Between the compression space and the heating room of an SF6 puffer cylinder we need a ported wall, which also joins the cylinder to its drive rod.

Heights count from the rod's shoulder, which is 15.75 mm across. From it rises an M14 × 1 stud, 22 mm long. The arcing contact screws onto the same stud and needs its last 12 mm.

The cylinder's bore is 68 mm up to a step at 2 mm. From there an M66 × 1 thread runs to 10 mm.

A loose valve ring, 20.5 × 51 × 1 mm, lies on the wall's upper face. It lets gas up and stops it coming back. The gas leaves the heating room through a 15 mm throat and a 10 mm bore. At the end of the stroke the fixed piston comes within 1.6 mm of the rod's shoulder.

Arc current, 31.5 kA, crosses from contact to cylinder for some milliseconds. A jammed cylinder pulls with 5,800 N. Make 3,000 a year.

The wall is a disc 10 mm thick, which leaves the arcing contact its 12 mm of stud. That contact then acts as a lock nut on the rod.

It is turned from CuCr1Zr, which conducts the arc current and keeps its hardness when hot, and is silvered. An M66 thread joins it to the cylinder. A rim, 67.9 mm across and 2 mm thick, stops against the cylinder's step and fixes the depth.

Ten 8 mm ports on a 20 mm radius give 503 mm². The throat and the rod's bore together have 255, so the ports do not throttle the blast. They reach out to 24 mm, and the valve ring covers them with 1.5 mm to spare. A pin spanner in the same ports screws the disc onto the rod.

In a jam the disc bends most across two opposite ports: 2,900 × 0.64 × 26 / 600 = 80 MPa.

The underside is flat, because the piston stops only 1.6 mm away.

The model, in OpenSCAD:

```openscad
// Deck. Parts the puffer from the heating room; a pin spanner in its ports screws it home.

$fn = 96;

eps = 0.01;

stud_d = 14;
cylinder_bore = 68;
deck_t = 10;
deck_rim = 2;
deck_play = 0.1;
deck_thread = 66;
deck_pitch = 1;
blast_ports = 10;
blast_r = 20;
blast_port_d = 8;

module ring(bore, outside, height, z = 0) {
    translate([0, 0, z])
        linear_extrude(height)
            difference() {
                circle(d = outside);
                circle(d = bore);
            }
}

// Diameter and width of an outside thread's relief.
function relief_d(d, pitch) = d - 1.4 * pitch;
function relief_width(pitch) = 2 * pitch;

module thread_relief(d, pitch, z) {
    ring(relief_d(d, pitch), d + 2 * eps, relief_width(pitch), z);
}

module deck() {
    difference() {
        union() {
            difference() {
                cylinder(d = deck_thread, h = deck_t);
                thread_relief(deck_thread, deck_pitch, deck_rim);
            }
            cylinder(d = cylinder_bore - deck_play, h = deck_rim);
        }
        translate([0, 0, -eps])
            cylinder(d = stud_d, h = deck_t + 2 * eps);
        for (i = [0 : blast_ports - 1])
            rotate([0, 0, i * 360 / blast_ports])
                translate([blast_r, 0, -eps])
                    cylinder(d = blast_port_d, h = deck_t + 2 * eps);
    }
}

deck();
```
